Two of these, 400 a year, are the long side walls of a drone's battery well. They join two level rings that carry the arms, with up to 2.4 kN of push and pull in each ring. Origin: middle of the well, top of its floor.
- End walls: centred at x = ±204.5.
- Rings: 1.5 mm thick, mid-planes 27.25 and 79.75 up. Tabs pass through at x = ±44 and ±93, up to 22 mm long at the root; haunches cover the last 68 mm at each end.
- Bulkheads: dropped in from above, 2.5 mm at x = 68.5 and 1.5 mm at x = −68; they pass outward from 28 mm up.
- Webs: 1.5 mm, meeting the wall at 60° at x = 24 and 96, with tabs 16 mm high centred 53.5 up.
- Below the 0.8 mm floor: a truss, with 3.2 mm rivets 7.8 mm down at x = ±44, ±93, ±181.

Rain collects on the floor, so the wall's foot must hold it.

The wall mainly carries shear between the rings, and a thin flat sheet is good at that. It is 1 mm 7075-T6, laser-cut, 409 mm long and 80.5 mm high, which brings its top level with the upper ring. The same piece serves both sides.

Rings and bulkheads get slots with 0.15 mm a side for epoxy. The bulkheads' slots are open at the top, since those plates come down from above. A 1.5 mm web tab crosses the wall at 60° and so takes up 2.3 mm of its length; the web slots are 4.3 mm wide, which leaves a looser gap of about 1 mm a side for epoxy to fill.

Six tabs, 16 mm wide, go on down through the floor and lie against the truss. Each has a 3.3 mm hole, so rivets back up the glue.

Eight 36 mm windows lighten the wall between the rings. They begin 35.5 mm above the floor, so that the bonded foot still forms the side of a tray.

The model, in CadQuery:

```python
"""Longeron. Its tabs go on through the floor, and are riveted to a truss."""

import math
import cadquery as cq

SIDES = (1, -1)
RIVET_HOLE = 3.3
ARM_ANGLES = (-60, 180, 60)  # right, rear, left
PLUG_Z = 549
SOCKET_H = 51
BATTERY_PITCH, BATTERY_Z = 137, 499
BATTERY_X = (-BATTERY_PITCH, 0, BATTERY_PITCH)
PACK_FOOT = (10, 3.5)
FRAME_T, TIE_T, PLATE_T, FLOOR_T = 1.5, 2.5, 1, 0.8  # what carries the arms; the front bulkhead, which ties the side arms; the well's walls; its floor
TAB, TAB_PLAY, TAB_ROOT, HAUNCH = 16, 0.15, 3, (68, 44)  # the root is a radius; how far the haunches in the well's corners run along each wall
WELL_X = 204
WELL_Y = 103.5
FLOOR_Z = BATTERY_Z - PACK_FOOT[1]
PLATE_Z = (PLUG_Z - SOCKET_H / 2 - FRAME_T, PLUG_Z + SOCKET_H / 2)
WELL_TOP = PLATE_Z[1] + FRAME_T
LONG_TABS = [x + k * 44 for x in BATTERY_X for k in (-1, 1)]
WEB_V = 31
WALL_WINDOW = 36
BULKHEAD_X = BATTERY_PITCH / 2
BULKHEAD_FACE = BULKHEAD_X - TIE_T / 2  # the inner face of both
TRUSS_BAR = 14
TRUSS_RIVET_Z = FLOOR_Z - FLOOR_T - TRUSS_BAR / 2


def polar(radius, angle):
    return radius * math.cos(math.radians(angle)), radius * math.sin(math.radians(angle))


def slots(places, width, height):
    """Slots for the tabs of a plate that stands across."""
    return cq.Workplane("XY").pushPoints(places).rect(width + 2 * TAB_PLAY, height + 2 * TAB_PLAY).extrude(PLATE_T)


def bulkhead_slots(y, length):
    """For the front bulkhead and for the thinner rear one."""
    return [slots([(side * (BULKHEAD_FACE + thick / 2), y)], thick, length) for side, thick in zip(SIDES, (TIE_T, FRAME_T))]


def web_root(v):
    """How far from the centre a web that runs v beside the left arm's axis meets the longeron."""
    along, across = polar(1, ARM_ANGLES[2])
    return (WELL_Y + PLATE_T - along * (v - FRAME_T / 2)) / across + TAB_PLAY


def well_wall(half, haunch, keys, windows):
    """A wall of the battery well, y up from its floor, with slots for the haunches and tabs of both centre plates."""
    levels = [z + FRAME_T / 2 - FLOOR_Z for z in PLATE_Z]
    return (
        cq.Workplane("XY")
        .box(2 * half, WELL_TOP - FLOOR_Z, PLATE_T, centered=(True, False, False))
        .cut(slots([(side * half, z) for side in SIDES for z in levels], 2 * haunch, FRAME_T))
        .cut(slots([(x, z) for x in keys for z in levels], TAB + 2 * TAB_ROOT, FRAME_T))
        .cut(cq.Workplane("XY").pushPoints([(x, PLUG_Z - FLOOR_Z) for x in windows]).circle(WALL_WINDOW / 2).extrude(PLATE_T))
    )


def ear_notches():
    """In a longeron, open at the top."""
    return bulkhead_slots(PLUG_Z + FRAME_T + TAB_PLAY - FLOOR_Z, SOCKET_H + 2 * FRAME_T)


along, across = polar(1, ARM_ANGLES[2])
web_tabs = [(along * (web_root(v) - 1.2) - across * v, PLUG_Z - FLOOR_Z) for v in (WEB_V, -WEB_V)]
rivets = [(x, TRUSS_RIVET_Z - FLOOR_Z) for x in LONG_TABS]

wall = well_wall(WELL_X + PLATE_T / 2, HAUNCH[0], LONG_TABS[1:-1], (-180, -138, -96, -42, -2, 46, 130, 176))
for notch in ear_notches():
    wall = wall.cut(notch)

result = (
    wall.cut(slots(web_tabs, 4, TAB))
    .union(cq.Workplane("XY").pushPoints(rivets).rect(TAB, TRUSS_BAR + 2 * FLOOR_T).extrude(PLATE_T))
    .cut(cq.Workplane("XY").pushPoints(rivets).circle(RIVET_HOLE / 2).extrude(PLATE_T))
)
```
